Background: on a robot's turning column, a cable conduit starts from a ball-jointed holder. This bracket carries the holder.

Datum: column axis, x forward, y left, z from the floor.
- Seats on the column: two milled ribs at z = 322. One at x = −100, y = −80 to −108, with an M6 thread at y = −96. One at x = 44, y = −110 to −158, with M6 threads at y = −124 and −146. The column's hub stands between them, as cast: about 105 mm in radius at z = 326, flaring to 108 mm at z = 322.
- The holder's foot, 18 × 42 mm, faces forward at x = −70, centred on y = −140, z = 380. Its two M6 inserts are 28 mm apart on a line 20° off vertical, the upper one further out, so the conduit leaves outward and 20° down.
- The ball is 40 mm ahead of the foot. Allow 100 N there, any direction.
- A moving arm passes above z = 425.
- 400 a year.

The foot stands upright and the seats lie flat, so one piece with a single bend does it: 4 mm S235, cut by laser, bent and zinc-plated.

The shelf runs round the hub from the rear rib to the front one, with one screw behind and two in front. Its inner edge passes 111 mm from the column's axis, and at the shelf's underside the hub is 108 mm in radius, which leaves a gap of about 3 mm. With the edge 3 mm further in there would be no gap, and a casting slightly oversize would keep the bracket off its seats. The upright is 36 mm wide and rises 81 mm, just past the tilted foot's top corner. Its two 6.6 mm holes are set at the 20° tilt, so the bracket itself aims the conduit, and the bend stays a plain 90°.

The ball is about 65 mm from the bend, so 100 N in the worst direction gives 6.5 N m there. On a 36 × 4 mm section that is 68 MPa, well inside what S235 stands. Beside the bend the outline steps back 5 mm, so the upright folds without tearing the arm that leads to the rear rib. The inside bend radius is 4 mm, equal to the sheet.

CAD program (build123d, mm):

```python
"""Column bracket. x and y run from the column's axis; z = 0 is the shelf's underside, which lies 322 mm above the floor."""

import math
from dataclasses import dataclass
from build123d import *

PX = (1, 0, 0)
NX = (-1, 0, 0)
PY = (0, 1, 0)
PZ = (0, 0, 1)
ORIGIN = (0, 0, 0)
SIDES = (-1, 1)
LEAD = 0.5  # lead-in chamfer of seats and spigots
PITCH = {3: 0.5, 4: 0.7, 5: 0.8, 6: 1, 8: 1.25, 10: 1.5, 12: 1.75, 16: 2, 20: 2.5}  # ISO 261
CLEAR = {3: 3.4, 4: 4.5, 5: 5.5, 6: 6.6, 8: 9, 20: 22}  # ISO 273


def on(at, way, turn=0):
    """The plane through a point, square to a direction, turned about it."""
    plane = Plane(at, x_dir=Vector(PY if abs(way[0]) > 0.9 else PX).project_to_plane(Plane(ORIGIN, z_dir=way)), z_dir=way)
    return Plane(plane.location * Rot(0, 0, turn))


def put(at, way, turn=0):
    return on(at, way, turn).location


def polar(radius, angle):
    return radius * math.cos(math.radians(angle)), radius * math.sin(math.radians(angle))


def spot(place, *point):
    """A point of a placed frame, in the frame's parent."""
    return tuple((place * Pos(*point)).position)


def ring(at, way, pcd, angles):
    """Points on a pitch circle: at these angles, or so many at even steps that straddle the first axis."""
    if isinstance(angles, int):
        angles = [(k + 0.5) * 360 / angles for k in range(angles)]
    return [spot(put(at, way), *polar(pcd / 2, a), 0) for a in angles]


def outline(corners, plane=Plane.XY):
    """A polygon; a third number rounds that corner."""
    with BuildSketch(plane) as sketch:
        Polygon(*[c[:2] for c in corners], align=None)
        for u, v, radius in (c for c in corners if len(c) > 2):
            fillet(sketch.vertices().sort_by_distance((u, v, 0))[0], radius)
    return sketch.sketch


def box(u0, u1, v0, v1, *radius):
    return [(u0, v0, *radius), (u1, v0, *radius), (u1, v1, *radius), (u0, v1, *radius)]


def centred(width, height, *radius):
    return box(-width / 2, width / 2, -height / 2, height / 2, *radius)


def raised(sketch, way, height, draft=0, mode=Mode.ADD):
    """Extrudes a sketch along a direction, with draft."""
    face = sketch.faces()[0]
    prism = extrude(face, amount=height, dir=way, mode=Mode.PRIVATE).solid()
    if draft:
        walls = [wall for wall in prism.faces() if abs(wall.normal_at().dot(Vector(way))) < 0.01]
        prism = prism.draft(walls, Plane(face.center(), z_dir=way), draft)
    add(prism, mode=mode)


def turned(profile, at=ORIGIN, way=PZ, mode=Mode.ADD):
    """Revolves corners (diameter, height, radius) about an axis."""
    plane = on(at, way)
    half = outline([(c[0] / 2, *c[1:]) for c in profile], Plane(plane.origin, x_dir=plane.x_dir, z_dir=-plane.y_dir))
    revolve(half.faces(), Axis(at, way), mode=mode)


@dataclass(frozen=True)
class Holes:
    """Holes from points on a face that looks along way: plain, "tap" or "ream". A seat (diameter, height) is cleared above each."""

    name: str
    spots: list
    way: tuple
    d: float
    depth: float
    kind: str = "plain"
    through: bool = False
    seat: tuple = ()
    fine: float = 0
    runout: int = 3  # pitches that the drill goes beyond a blind thread

    @property
    def pitch(self):
        return self.fine or PITCH[self.d]

    @property
    def drill(self):
        return {"plain": self.d, "ream": self.d - 0.2}.get(self.kind) or round(self.d - self.pitch + 0.01, 1)

    @property
    def drilled(self):
        return self.depth + (0 if self.through or self.kind == "plain" else 1 if self.kind == "ream" else self.runout * self.pitch)

    def places(self, lift=0):
        return [put(at, self.way) * Pos(0, 0, lift) for at in self.spots]

    def cutters(self):
        profile = [(0, self.seat[1]), self.seat, (self.seat[0], 0), (self.d, 0)] if self.seat else [(0, 1), (self.d, 1)]
        profile += [(self.d, -self.depth)]
        if self.drilled > self.depth:
            profile += [(self.drill, -self.depth), (self.drill, -self.drilled)]
        point = 0 if self.through else self.drill / 2 * math.tan(math.radians(20))
        with BuildPart() as cutter:
            turned([*profile, (0, -self.drilled - point)])
        return [place * cutter.part for place in self.places()]


@dataclass(frozen=True)
class Seat:
    """A round machined face or bore, from its floor up along way. It is open within cored; a fit has a lead-in; an island stays."""

    name: str
    at: tuple
    way: tuple
    d: float
    height: float
    cored: float = 0
    fit: bool = False
    island: float = 0
    undercut: bool = False

    def cutters(self):
        mouth = [(self.d, self.height - LEAD), (self.d + 2 * LEAD, self.height)] if self.fit else [(self.d, self.height)]
        with BuildPart() as cutter:
            turned([(self.island, 0), (self.d, 0), *mouth, (self.island, self.height)], self.at, self.way)
        return [cutter.part]


@dataclass(frozen=True)
class Flat:
    """A pad that is milled flat: the middle of the finished face, its extent, the stock above it, and the corners that the cutter leaves."""

    name: str
    at: tuple
    way: tuple
    length: float
    width: float
    height: float
    corner: float = 0
    turn: float = 0

    def sketch(self):
        return outline(centred(self.length, self.width, *[self.corner] * bool(self.corner)), on(self.at, self.way, self.turn))

    def cutters(self):
        with BuildPart() as cutter:
            raised(self.sketch(), self.way, self.height)
        return [cutter.part]


@dataclass(frozen=True)
class BackFace:
    """The seats of screws in four pockets behind a flange. A disc cutter reaches round the rim, and sweeps an arc in each pocket."""

    at: tuple
    way: tuple  # toward the spindle
    pcd: float
    d: float = 45
    width: float = 4
    neck: float = 12
    inset: float = 6.3  # of the cutter's edge from the pitch circle
    sweep: float = 33
    name: str = "screw seats"

    @property
    def path_r(self):
        return (self.pcd + self.d) / 2 - self.inset

    def arcs(self):
        return [(a - self.sweep / 2, a + self.sweep / 2) for a in range(45, 360, 90)]

    def cutters(self):
        with BuildPart() as cutter:
            with BuildSketch(on(self.at, self.way)):
                for start, _ in self.arcs():
                    SlotArc(Edge.make_circle(self.path_r, start_angle=start, end_angle=start + self.sweep), self.d)
            extrude(amount=-self.width)
        return cutter.solids()


@dataclass(frozen=True)
class Notch:
    """A V groove of 120 degrees that marks an axis's zero, in a face that looks along way."""

    at: tuple
    way: tuple
    turn: float = 0
    length: float = 8
    depth: float = 1
    name: str = "zero notch"

    def ends(self):
        return ring(self.at, self.way, self.length, (self.turn, self.turn + 180))

    def cutters(self):
        plane, half = on(self.at, self.way, self.turn), (self.depth + 0.2) * math.tan(math.radians(60))
        with BuildPart() as cutter:
            raised(outline([(0, -self.depth), (half, 0.2), (-half, 0.2)], Plane.YZ.offset(-self.length / 2)), PX, self.length)
            for side in SIDES:
                x = side * self.length / 2
                revolve(outline([(0, -self.depth), (-side * half, 0.2), (0, 0.2)], Plane.YZ.offset(x)).faces(), Axis((x, 0, 0), PZ), 180)
        return [plane.location * cutter.part]


def machine(*features):
    """Cuts faces and bores, then holes."""
    for kinds in ((Flat, Seat, BackFace), (Holes, Notch)):
        if cutters := [cutter for feature in features if isinstance(feature, kinds) for cutter in feature.cutters()]:
            add(cutters, mode=Mode.SUBTRACT)


HOLDER_SCREWS = 28
BALL_HIGH = 40


def holder_spots(place, below=0):
    return [spot(place, 0, side * HOLDER_SCREWS / 2, -below) for side in SIDES]


RIB_TOP, RIBS = 322, [(-100, -80, -108), (44, -110, -158)]  # ribs under the conduit bracket: x, and the span in y that it lies on
BRACKET_HOLES = Holes("bracket screws", [(x, end + 12, RIB_TOP) for x, _, end in RIBS] + [(RIBS[1][0], -124, RIB_TOP)], PZ, 6, 12, "tap")


def flat_piece(shape, thick, holes, windows=()):
    """A plate with round holes (diameter, places) and windows."""
    with BuildPart() as plate:
        with BuildSketch():
            add(shape)
            for window in windows:
                add(window, mode=Mode.SUBTRACT)
            for d, spots in holes:
                with Locations(*[at[:2] for at in spots]):
                    Circle(d / 2, mode=Mode.SUBTRACT)
        extrude(amount=thick, dir=PZ)
    return plate.part


BRACKET, BRACKET_BEND = 4, 4
COLUMN_BALL, COLUMN_BALL_DIP, COLUMN_TAB = (-30, -140, 380), 20, 36  # the ball's centre, degrees below the level, width of the bracket's upright; raised for that dip
COLUMN_HOLDER = put((COLUMN_BALL[0] - BALL_HIGH, *COLUMN_BALL[1:]), PX, 180 + COLUMN_BALL_DIP)
COLUMN_FOLD, (TAB_NEAR, TAB_FAR) = COLUMN_BALL[0] - BALL_HIGH + BRACKET_BEND, (COLUMN_BALL[1] + side * COLUMN_TAB / 2 for side in SIDES)
COLUMN_BRACKET = [
    (-133, -83, 3), (-96, TAB_FAR + 5, 10), (COLUMN_FOLD + 5, TAB_FAR + 5, 2), (COLUMN_FOLD + 5, TAB_FAR, 2), (COLUMN_FOLD, TAB_FAR), (COLUMN_FOLD, TAB_NEAR),
    (58, TAB_NEAR, 5), (58, -117, 5), (-48, -107, 20), (-86, -83, 5),  # the long inner edge passes the cast hub with a gap of 3
]
COLUMN_BRACKET_FLANGE = ((COLUMN_FOLD, TAB_NEAR, 0), PY, COLUMN_TAB, COLUMN_BALL[2] + 23 - RIB_TOP)
COLUMN_BRACKET_HOLES = Holes("screws", holder_spots(Pos(0, 0, -RIB_TOP) * COLUMN_HOLDER, BRACKET), NX, CLEAR[6], BRACKET, through=True)


def flange_up(at, way, length, height, angle=90):
    """A bend and its flange, on an edge that starts at this point of the sheet's underside and runs along way; the height counts from the outer corner."""
    r, slope = BRACKET_BEND + BRACKET, math.tan(math.radians(angle / 2))
    tip = Vector(r * slope, 0) + Vector(polar(height, angle))
    corners = [(-1, 0), (r * slope, 0, r), tuple(tip)[:2], tuple(tip + Vector(polar(BRACKET, angle + 90)))[:2], (BRACKET_BEND * slope, BRACKET, BRACKET_BEND), (-1, BRACKET)]
    raised(outline(corners, Plane(at, x_dir=Vector(PZ).cross(Vector(way)), z_dir=way)), way, length)


def column_shelf():
    return flat_piece(outline(COLUMN_BRACKET), BRACKET, [(CLEAR[6], BRACKET_HOLES.spots)])


with BuildPart() as bracket:
    add(column_shelf())
    flange_up(*COLUMN_BRACKET_FLANGE)
    machine(COLUMN_BRACKET_HOLES)

result = bracket.part
```
